The top of a truck's light arch is a hollow box whose front and rear walls are aluminium plates, and this piece closes it along the outside. Both plates share one outline: 515 wide, from the post tops at 793 mm above the floor up to 905, with upper corners of radius 100. At each end the box slips over a plug 53.6 thick, front to back, which stands 19 above the post top and whose outer side lies 3.4 inside the outline. People lean on the arch with up to 200 N. The surface is in full view and is painted. Make 60 a year.

One strip bent to an upside-down U covers both sides and the top without a seam. I cut it from 5052 aluminium sheet, which takes the bend and welds to the plates, and roll the two corners to an outside radius of 100.

It is 2 thick. The plugs leave 3.4 at the ends, so 1.4 remains for paint and for the tolerance of a rolled bend, or 1.15 at the plug's top, which reaches 7 into the bend; 3 mm sheet would leave almost nothing. The strength comes from skin and plates welded together, not from the skin alone.

The width is 53.7, which sets the two plates 0.1 further apart than the plugs are thick. The crown so slides on without rattling, but only on bare metal: a coat of 0.06 to 0.08 on the inside of each plate would take more than the 0.1. Mask the lowest 20 mm of both insides before painting. Below each bend 12 mm stay straight, so that the ends meet the posts squarely.

CAD program (build123d, mm):

```python
"""Crown skin, lying on its front edge: x runs across the truck from its middle, y is the height above the floor, and z runs from the front plate to the rear one."""

from build123d import *

FORK_WIDE = 163
FORK_GAP = 189
FORK_Y = (FORK_GAP + FORK_WIDE) / 2  # from the truck's middle to the middle of each fork
SPAN = FORK_Y + FORK_WIDE / 2  # half the width over the forks, the carriage and the arch
POST_DEEP = 60
POST_WIDE = 25
POST_WALL = 3
POST_TOP = 793
ARCH_TOP = 905
ARCH_R = 100
CROWN_SKIN_T = 2
PLUG_PLAY = 0.4


def about_y(half):
    return half + [(-p[0], *p[1:]) for p in reversed(half)]


def polygon(points):
    """A face through the points; a third number rounds that corner."""
    turn = sum(a[0] * b[1] - a[1] * b[0] for a, b in zip(points, points[1:] + points[:1]))
    with BuildSketch() as face:
        Polygon(*[p[:2] for p in (points if turn > 0 else points[::-1])], align=None)
        for p in points:
            if len(p) > 2:
                fillet(face.vertices().sort_by_distance((p[0], p[1], 0))[0], p[2])
    return face.sketch


PLUG = (POST_DEEP - 2 * POST_WALL - PLUG_PLAY, POST_WIDE - 2 * POST_WALL - PLUG_PLAY)
CROWN_INSIDE = PLUG[0] + 0.1


def arch_outline(inset):
    """The plates' outline, or with an inset a line that far inside it; both start at the post tops."""
    return polygon(about_y([(SPAN - inset, POST_TOP), (SPAN - inset, ARCH_TOP - inset, ARCH_R - inset)]))


with BuildPart() as skin:
    with BuildSketch():
        add(arch_outline(0))
        add(arch_outline(CROWN_SKIN_T), mode=Mode.SUBTRACT)
    extrude(amount=CROWN_INSIDE)

result = skin.part
```
